The upper cover of a toy drone's rotor drive must hide the works, hold the motor down, let 2 W of motor heat out and survive light knocks. Datum is the rotor axis on the parting plane, +x outward: the lower cover is a 16 mm radius running into a neck about 9.5 mm wide at x -28.5, where a 5 mm square arm tube enters, and 1.4 mm screws come up at (0.5, ±13.55) to z 3.3, through 3.15 mm seats 0.5 deep. The 7 mm motor stands at x -10.35 with its top at z 13 and leads to z 14.9, a bearing tower 6.9 mm across ends at z 11, a 5 mm propeller hub turns above it, and the propeller's screw boss sweeps a radius of about 4 mm above z 17.6, its blades everything above z 19.5; 300,000 covers are needed a year.

Moulded ABS with 0.9 mm walls is light, tough enough for knocks and easy to paint. The body is a ball of 16 mm radius that runs out into the neck and is cut flat at z 12.

Only the motor and its leads need more height, so a narrow cap rises over them to z 15.8, well below the blades. It runs into an equally high collar, 1.8 mm below the screw boss, round the hub, which turns in a 6.6 mm hole with 0.8 mm clearance.

Inside the cap a 1 mm rib ends at z 13.25, a quarter of a millimetre above the motor's rim, so the motor cannot climb out of its seat.

Seven slots let the heat out, three of them right over the motor. All run along the mould's pull. Two bosses fit the lower cover's seats and take the screws. A curved rail and three hollow posts stand on the outer side. The bridge between the two curved slots inside the rail is 1.07 mm wide and stays plain: a 1 mm dimple in it would come within 0.04 mm of each slot, which leaves ridges too thin to mould, and nothing needs one.

CAD program (build123d, mm):

```python
"""Pod top."""

import functools
import math
from bisect import bisect
from itertools import accumulate
from build123d import *

DRAFT = 1.5
PIN_DRAFT = 0.6  # on core pins and in seats
SLIP = 0.15  # play of a tube, boss or bought part in its moulded seat
RUN = 0.25  # play of what turns or slides in a moulding
PILOT_D = 1.1
BOSS_D = 3.2
SPIGOT = 0.5  # each upper boss is centred this deep in the lower one
PILOT_TOP = 4
STUD_D, STUD_HIGH = 2, 0.35
SLIT_WIDTH = 1.05
TUBE = 5
POD_WALL = 0.9  # the thinnest that moulds well
POD_RADIUS, POD_DEEP, NECK_X = 16, 10.5, -28.5
POD_NECK = [  # x, half width, height, depth, fullness above, fullness below
    (-29, 4.6, 4.5, 4.6, 5, 5), (-26, 5.5, 4.8, 5.8, 4.6, 4.2), (-23, 6.8, 5.3, 6.9, 3.9, 3.5),
    (-20, 8.2, 6.3, 7.8, 3.2, 3.1), (-17, 9.7, 8.2, 8.6, 2.6, 2.8), (-14, 11.2, 10.7, 9.2, 2.3, 2.6),
    (-11, 12.6, 12.9, 9.7, 2.2, 2.5), (-8, 13.9, 14.5, 10.1, 2.1, 2.4), (-5, 15.1, 15.4, 10.3, 2, 2.3),
    (-2, 15.8, 15.9, 10.5, 2, 2.3),
]
FLASH = [(-27, 4.9, 3), (-21, 8.5, 2.6), (-12, 13, 1.6), (-4.5, 14.9, 0.6)]  # rib along the neck: x, y, half height
PLATEAU_Z = 12
CHEEK_Z = -5.3
NECK_STUD = (-20.5, 0)
STEP, COLLAR_D, MOTOR_CAP, HUB_HOLE = (15, 13.2), 11.2, (10.6, 15.8), 6.6  # diameter, top
GUARD_RADIUS, GUARD_ANGLES, GUARD_D, GUARD_TOP, GUARD_HOLE = 14, (-37, 0, 37), 3.2, 11, (1.4, 2.6)
RAIL_RADIUS, RAIL_ANGLE, RAIL_TOP, RAIL_POST = 10.6, 48, 13, (2.4, 13.6)
TOP_VENT_AT, TOP_VENT, ARC_VENT = (-1, 8.9), (6.5, 1.5), (8.7, 20, 26)  # arc: radius, angle, span
CAP_VENT = (2.9, 50)  # radius, span plus 10 degrees
POD_SCREWS = [(0.5, 13.55), (0.5, -13.55)]
MODULE = 0.3
PINION_TEETH = 9
WHEEL_TEETH = 60
MOTOR_X = -MODULE * (PINION_TEETH + WHEEL_TEETH) / 2
MOTOR_D = 7
MOTOR_LENGTH = 20
MOTOR_Z = -7


def tan(degrees):
    return math.tan(math.radians(degrees))


def polar(radius, degrees, across=0):
    c, s = math.cos(math.radians(degrees)), math.sin(math.radians(degrees))
    return radius * c - across * s, radius * s + across * c


def post(at, d, z0, z1, draft=DRAFT):
    """A boss or core pin, d across at z0, that narrows toward z1; a negative draft widens it."""
    plane = Plane((*at, z0), z_dir=(0, 0, z1 - z0))
    if not draft:
        return Solid.make_cylinder(d / 2, abs(z1 - z0), plane)
    return Solid.make_cone(d / 2, d / 2 - abs(z1 - z0) * tan(draft), abs(z1 - z0), plane)


def pad(outline, z0, z1, draft=DRAFT, inset=0):
    """An outline, set in by inset, drawn from z0 to z1 with draft."""
    with BuildSketch() as base:
        add(outline)
        if inset:
            offset(amount=-inset, kind=Kind.INTERSECTION)
    with BuildPart() as body:
        extrude(base.sketch, amount=abs(z1 - z0), taper=draft)
        if z1 < z0:
            mirror(about=Plane.XY, mode=Mode.REPLACE)
    return body.part.moved(Pos(0, 0, z0))


def rectangle(x0, x1, y0, y1):
    with BuildSketch() as outline:
        with Locations(((x0 + x1) / 2, (y0 + y1) / 2)):
            Rectangle(abs(x1 - x0), abs(y1 - y0))
    return outline.sketch


def block(x0, x1, y0, y1, z0, z1):
    return Solid.make_box(abs(x1 - x0), abs(y1 - y0), abs(z1 - z0), Plane((min(x0, x1), min(y0, y1), min(z0, z1))))


def polygon(points):
    if sum(a[0] * b[1] - a[1] * b[0] for a, b in zip(points, points[1:] + points[:1])) < 0:
        points = points[::-1]
    with BuildSketch() as outline:
        with BuildLine():
            Polyline(*points, close=True)
        make_face()
    return outline.sketch


def stud(body, at, side):
    """A small dome on top of a body (side 1) or under it (side -1)."""
    spot, normal = max(body.find_intersection_points(Axis((*at, 40 * side), (0, 0, -side))), key=lambda hit: side * hit[0].Z)
    radius = (STUD_D**2 / 4 + STUD_HIGH**2) / (2 * STUD_HIGH)
    return Solid.make_sphere(radius, Plane(spot - normal * (radius - STUD_HIGH), z_dir=normal), angle1=35)


def pod_section(x, half, high, power, base):
    """An arch across x from its feet at z = base up, or down, to z = high; power 2 is an ellipse, 5 nearly square."""
    rise, lean = high - base, tan(DRAFT) * abs(high - base)
    turns = [k * math.pi / 400 for k in range(401)]
    lift = [abs(math.sin(t)) ** (2 / power) if 0 < k < 400 else 0 for k, t in enumerate(turns)]
    fine = [Vector(x, (half - lean * r) * math.copysign(abs(math.cos(t)) ** (2 / power), math.cos(t)), base + rise * r) for t, r in zip(turns, lift)]
    run = [0, *accumulate((b - a).length for a, b in zip(fine, fine[1:]))]
    spots = [(bisect(run, s := run[-1] * k / 12) - 1, s) for k in range(1, 12)]
    points = [fine[0], *(fine[i] + (fine[i + 1] - fine[i]) * ((s - run[i]) / (run[i + 1] - run[i])) for i, s in spots), fine[-1]]
    ways = [Vector(0, -lean, way * rise).normalized() * (run[-1] / 12) for way in (1, -1)]
    return Wire([Edge.make_spline(points, ways, parameters=list(range(13)), scale=False), Edge.make_line(fine[-1], fine[0])])


@functools.cache
def pod_bowl(side, inset):
    """Half of a pod, a ball that runs out into its neck, cut flat; with an inset, the room in it."""
    column = 2 if side > 0 else 3
    rows = []
    for k, row in enumerate(POD_NECK):
        a, b = POD_NECK[max(k - 1, 0)], POD_NECK[min(k + 1, len(POD_NECK) - 1)]
        half, high = (row[i] - inset * math.hypot(1, (b[i] - a[i]) / (b[0] - a[0])) for i in (1, column))
        rows.append((row[0], half, high, row[column + 2]))
    for turn in range(4, 85, 10):
        half, x = polar(POD_RADIUS - inset, turn)
        rows.append((x, half, polar((POD_RADIUS if side > 0 else POD_DEEP) - inset, turn)[0], rows[-1][3]))
    with BuildPart() as bowl:
        add(Solid.make_loft([pod_section(x, half, side * high, power, -side * 0.4 * bool(inset)) for x, half, high, power in rows]))
        flat = (PLATEAU_Z if side > 0 else CHEEK_Z) - side * inset
        add(pad(rectangle(NECK_X + inset - tan(DRAFT), 20, -20, 20), -side, flat), mode=Mode.INTERSECT)
    return bowl.part


def neck_flash(side, hand):
    with BuildPart() as flash:
        for x, y, high in FLASH:
            with BuildSketch(Plane.YZ.offset(x)):
                add(polygon([(hand * a, side * b) for a, b in ((y, 0), (y - 0.15 * high, 0.7 * high), (y - 2.2, high + 0.9), (y - 2.2, 0))]))
        loft(ruled=True)
    return flash.part


def pod_crown(inset=0):
    """The step and the collar round the propeller's hub, and the cap over the motor, which runs straight into the collar."""
    half, top = MOTOR_CAP[0] / 2 - inset, MOTOR_CAP[1] - inset
    with BuildSketch() as cap:
        with BuildLine():
            CenterArc((MOTOR_X, 0), half, 90, 180)
            Polyline((MOTOR_X, half), (-2, half - 0.6), (-2, 0.6 - half), (MOTOR_X, -half))
        make_face()
    yield pad(cap.sketch, top, 7, -DRAFT)
    yield post((0, 0), COLLAR_D - 2 * inset, top, 7, -DRAFT)
    yield post((0, 0), STEP[0] - 2 * inset, STEP[1] - inset, 7, -DRAFT)


def neck_notch(side):
    half = (TUBE + SLIP) / 2
    return block(NECK_X - 1, NECK_X + 2, -half, half, -side, side * half)


def arc_slot(centre, radius, middle, span, width):
    with BuildSketch() as slot:
        with BuildLine():
            arc = CenterArc(centre, radius, middle - span / 2, span)
        SlotArc(arc, width)
    return slot.sketch


with BuildPart() as room:
    add(pod_bowl(1, POD_WALL))
    add(list(pod_crown(POD_WALL)))
    add([post(at, BOSS_D - 0.2, -SPIGOT, 10, -1) for at in POD_SCREWS], mode=Mode.SUBTRACT)
    keeper = MOTOR_Z + MOTOR_LENGTH + RUN  # a rib over the motor's rim keeps it in its seat
    add(block(MOTOR_X + MOTOR_D / 2 - 1.5, MOTOR_X + MOTOR_CAP[0] / 2, -0.5, 0.5, keeper, MOTOR_CAP[1]), mode=Mode.SUBTRACT)
with BuildPart() as cover:
    add(pod_bowl(1, 0))
    add([stud(pod_bowl(1, 0), NECK_STUD, 1), *[neck_flash(1, hand) for hand in (1, -1)]])
    add(list(pod_crown()))
    add([post(polar(GUARD_RADIUS, turn), GUARD_D, GUARD_TOP, 1, -1) for turn in GUARD_ANGLES])  # three hollow posts on the outer side
    add(pad(arc_slot((0, 0), RAIL_RADIUS, 0, 2 * RAIL_ANGLE, POD_WALL), RAIL_TOP, PLATEAU_Z - 1.2, 0))
    add([post(polar(RAIL_RADIUS, s * RAIL_ANGLE), *RAIL_POST, PLATEAU_Z - 2, -1) for s in (1, -1)])
    add(room.part, mode=Mode.SUBTRACT)
    add([post(at, BOSS_D - 0.2, -SPIGOT, 0.5, -1) for at in POD_SCREWS])
    add([post(at, PILOT_D + 0.05, -SPIGOT, PILOT_TOP, PIN_DRAFT) for at in POD_SCREWS], mode=Mode.SUBTRACT)
    add([post(polar(GUARD_RADIUS, turn), GUARD_HOLE[0], GUARD_TOP, GUARD_TOP - GUARD_HOLE[1], 1) for turn in GUARD_ANGLES], mode=Mode.SUBTRACT)
    add([post(polar(RAIL_RADIUS, s * RAIL_ANGLE), 1, RAIL_POST[1], RAIL_POST[1] - 1, 1) for s in (1, -1)], mode=Mode.SUBTRACT)
    add(neck_notch(1), mode=Mode.SUBTRACT)
    with BuildSketch(Plane.XY.offset(PLATEAU_Z - 1.5)):
        Circle(HUB_HOLE / 2)
        for s in (1, -1):
            with Locations((TOP_VENT_AT[0], s * TOP_VENT_AT[1])):
                Ellipse(TOP_VENT[0] / 2, TOP_VENT[1] / 2)
            add(arc_slot((0, 0), ARC_VENT[0], s * ARC_VENT[1], ARC_VENT[2], SLIT_WIDTH))
        for turn in (90, 180, 270):
            add(arc_slot((MOTOR_X, 0), CAP_VENT[0], turn, CAP_VENT[1] - 10, SLIT_WIDTH))
    extrude(amount=6, mode=Mode.SUBTRACT)

result = cover.part
```
